This shaft carries a belt pulley's drive into a robot's shoulder reducer, at up to 4,700 rpm and about 3 N m. Positions count from the inner face of the inner bearing. That bearing has a 10 mm bore and lies at 0 to 5 mm. The reducer's wave generator has a 14 mm bore with a 5 mm keyway, at 10.5 to 30 mm. The outer bearing, 12 mm bore, lies at 34.5 to 42.5 mm and fixes the shaft endwise. A 12 mm lip seal runs at 43.5 to 48.5 mm and keeps grease off the belt. The pulley has an 11 mm bore with a 4 mm keyway, at 51 to 68 mm. The shaft must draw out of the inner bearing together with the outer one. We need 1,000 a year.

Everything goes on from the pulley's end except the inner bearing, so the diameters step down that way from a 17 mm collar: 14 for the generator, 12 for bearing and seal, 11 for the pulley. The collar stops the generator, and the step at 34.5 mm stops the outer bearing. That bearing's seat is 0.005 mm over size for a light press. The inner journal is 0.02 mm under, so it slides free.

Torque is modest. Counting only the 8.5 mm left under the pulley's keyway, 3 N m gives 25 MPa. The key carries 545 N on 1.5 × 10 mm, or 36 MPa. C45 is ample, and its surface can be induction hardened where the lip runs, then ground with the bearing seat. The shaft is turned between chuck and centre, and both closed keyways are milled from the same side.

At 51 mm, where 11 mm steps up to 12, a square edge would cut the seal's lip and catch the bearing as they slide on. So a smooth cone rises from 11 to 12 mm between 51 and 49.5 mm, with its edge at the 12 mm rounded to a 1 mm radius, and ends 1 mm short of the seal. It leaves the pulley no square shoulder to stop at, so the pulley is set flush with the shaft's end.

The part in FreeCAD (millimetres):

```python
"""Input shaft 2."""

import math
import FreeCAD as App
import Part
from FreeCAD import Vector

# strain wave unit; levels count from the flexspline's flange
LENGTH, HAT_BORE, HUB_FROM = 34, 14, 12
# levels of the joint: the cheek's inner pad, the cap's top, the belt
PAD, CAP, BELT = 47.5, 60, 71.5
BEARINGS = {"6800": (10, 19, 5), "6001": (12, 28, 8)}
BELT_WIDTH = 9
PULLEY_HUB = 6
INPUT_BORE = 11
KEYS = {11: (4, 14, 2.5, 1.8), 14: (5, 14, 3, 2.3)}  # DIN 6885 A by shaft: side, length, depth in shaft and hub
PLAY, END_PLAY = 0.02, 0.4  # of pilots and floating rings; at a floating ring's shoulder
GRIP = 0.005
LIP_CONE, LIP_EDGE = 1.5, 1  # length of the cone over which bearing and seal slide on, and the radius of its edge
EDGE = 0.3
X = Vector(1, 0, 0)
Z = Vector(0, 0, 1)


def keyway(d, z):
    """Closed keyway (shaft diameter, middle)."""
    width, length, depth, _ = KEYS[d]
    top, floor = d / 2 + 0.2, d / 2 - depth
    r = width / 2
    low, high = z - (length - width) / 2, z + (length - width) / 2
    a, b = Vector(floor, -r, low), Vector(floor, r, low)
    c, e = Vector(floor, r, high), Vector(floor, -r, high)
    outline = Part.Wire([
        Part.Arc(a, Vector(floor, 0, low - r), b).toShape(),
        Part.LineSegment(b, c).toShape(),
        Part.Arc(c, Vector(floor, 0, high + r), e).toShape(),
        Part.LineSegment(e, a).toShape(),
    ])
    return Part.Face(outline).extrude(X * (top - floor))


def input_shaft():
    """Fixed in the outer bearing and floating in the inner one, so it comes out with the outer one.
    The inner face of shaft 2's inner bearing, from which the brief counts, lies at z = 15; the pulley's end is toward +z."""
    (inner, _, inner_w), (outer, _, outer_w) = BEARINGS["6800"], BEARINGS["6001"]
    floor = PAD - LENGTH
    bearing = CAP - 2.5 - outer_w
    tooth_width = BELT_WIDTH + 2  # the pulley has no flanges, so the belt slides on from its end
    start, end = BELT - tooth_width / 2, BELT + tooth_width / 2 + PULLEY_HUB

    # radii of the steps, from the inner bearing to the pulley
    r_inner = (inner - PLAY) / 2
    r_shoulder = (inner + 2) / 2
    r_collar = (HAT_BORE + 3) / 2
    r_hub = (HAT_BORE - PLAY) / 2
    r_outer = (outer + GRIP) / 2
    r_pulley = INPUT_BORE / 2

    # levels of the steps
    first = floor + 6.5 - inner_w
    shoulder = floor + 6.5 + END_PLAY
    collar = floor + 7.5
    hub = floor + HUB_FROM

    # rounded edge where the cone falls to the pulley's step
    turn = math.atan2(r_outer - r_pulley, LIP_CONE)
    centre = Vector(r_outer - LIP_EDGE, 0, start - LIP_CONE - LIP_EDGE * math.tan(turn / 2))
    lip = [centre + Vector(math.cos(t), 0, math.sin(t)) * LIP_EDGE for t in (0, turn / 2, turn)]

    points = [
        (r_pulley, start),
        (r_pulley, end - EDGE), (r_pulley - EDGE, end),
        (0, end), (0, first),
        (r_inner - EDGE, first), (r_inner, first + EDGE),
        (r_inner, shoulder), (r_shoulder, shoulder),
        (r_shoulder, collar),
        (r_collar - EDGE, collar), (r_collar, collar + EDGE),
        (r_collar, hub - EDGE), (r_collar - EDGE, hub),
        (r_hub, hub),
        (r_hub, bearing - EDGE), (r_hub - EDGE, bearing),
        (r_outer, bearing),
    ]
    outline = Part.makePolygon([lip[2]] + [Vector(r, 0, z) for r, z in points] + [lip[0]])
    half_section = Part.Face(Part.Wire(outline.Edges + [Part.Arc(*lip).toShape()]))
    shaft = half_section.revolve(Vector(0, 0, 0), Z, 360)

    generator_key_level = HUB_FROM + 1 + KEYS[HAT_BORE][1] / 2
    shaft = shaft.cut(keyway(HAT_BORE, floor + generator_key_level))
    return shaft.cut(keyway(INPUT_BORE, (start + end) / 2))


result = input_shaft()
Part.show(result)
```
